Inside a drone's lidar pod, this part links the chassis to the neck by which the pod hangs. Take the chassis's upper face as zero: the neck's 36 mm round foot lies 50 mm above it, and at both ends four M4 screws on a 24 mm circle, at 45° to the pod's axes, reach 7 to 9 mm into the part. The pod's 4.2 kg pull on it with 82 N at 2 g; a heat sink stands 24 mm in front of its axis and a circuit board 21 mm behind. Yearly need: 4,000.

With 82 N shared by four screws, about 20 N each, strength decides little. What counts is a square, stiff link between two flat faces, so the column is a plain cylinder of 6061-T6.

It is 36 mm across, the same as the neck's foot. That puts 4 mm of metal outside the M4 threads and keeps 3 mm clear of the board. The diameter is a bar size, so only the ends are faced, to 50 mm, and chamfered 0.5 mm.

A 14 mm bore runs through the middle. It takes away about 21 g and still leaves 3 mm between bore and threads. The threads are 10 mm deep at both ends, a little more than the screws reach, and are tapped in a jig.

CAD program (build123d, mm):

```python
"""Pod column."""

import math
from functools import cache
from build123d import *

def around(points, count=6, start=0):
    """The points, repeated about the origin."""
    return [tuple(Vector(p).rotate(Axis.Z, start + 360 / count * k))[: len(p)] for k in range(count) for p in points]


PITCH = {2: 0.4, 2.5: 0.45, 3: 0.5, 4: 0.7, 5: 0.8}
TAP_RUN_OUT = 2.5
COLUMN_D = 36
COLUMN_TOP = 56
NECK_SCREW_R = 12
CHASSIS_T = 6
COLUMN_TAP = 10
Z = Vector(0, 0, 1)
ADD = Mode.ADD
CUT = Mode.SUBTRACT


def outline(corners, plane=Plane.XY):
    """A polygon; a corner's third number is its radius."""
    area = sum(a[0] * b[1] - b[0] * a[1] for a, b in zip(corners, [*corners[1:], corners[0]]))
    with BuildSketch(plane) as sketch:
        Polygon(*(c[:2] for c in (corners if area > 0 else corners[::-1])), align=None)
        for radius in sorted({c[2] for c in corners if len(c) > 2 and c[2]}):
            vertices = sketch.vertices()
            fillet([min(vertices, key=lambda v: math.dist((v.X, v.Y), c[:2])) for c in corners if c[2:] == (radius,)], radius)
    return sketch.sketch


def oblong(xs, ys, radius=0):
    return [(xs[0], ys[0], radius), (xs[1], ys[0], radius), (xs[1], ys[1], radius), (xs[0], ys[1], radius)]


def turn(*profile, mode=ADD):
    """Revolves (radius, z) corners about z."""
    revolve(outline(profile, Plane.XZ), Axis.Z, mode=mode)


def boss(d, spots, way, length, draft=0, mode=ADD):
    """A round boss from each spot along way."""
    planes, tip = [Plane(spot, z_dir=way) for spot in spots], d / 2 - length * math.tan(math.radians(draft))
    add([Solid.make_cone(d / 2, tip, length, plane) if draft else Solid.make_cylinder(d / 2, length, plane) for plane in planes], mode=mode)


def drill(d, spots, way, depth, draft=0):
    boss(d, spots, way, depth, draft, CUT)


def tap(d, spots, way, depth):
    """Blind threads, with the core hole running on."""
    drill(d, spots, way, depth)
    drill(d - PITCH[d], spots, way, depth + TAP_RUN_OUT)


def level(points, z):
    return [(p[0], p[1], z) for p in points]


def ring(bore, d, length):
    with BuildPart() as part:
        turn(*oblong((bore / 2, d / 2), (0, length)))
    return part.part


def neck_screws():
    return around([(NECK_SCREW_R, 0)], 4, 45)


@cache
def make_pod_column():
    high = COLUMN_TOP - CHASSIS_T
    with BuildPart() as column:
        add(ring(14, COLUMN_D, high))
        chamfer(column.edges().filter_by(GeomType.CIRCLE).group_by(SortBy.RADIUS)[-1], 0.5)
        tap(4, level(neck_screws(), 0), Z, COLUMN_TAP)
        tap(4, level(neck_screws(), high), -Z, COLUMN_TAP)
    return column.part


result = make_pod_column()
```
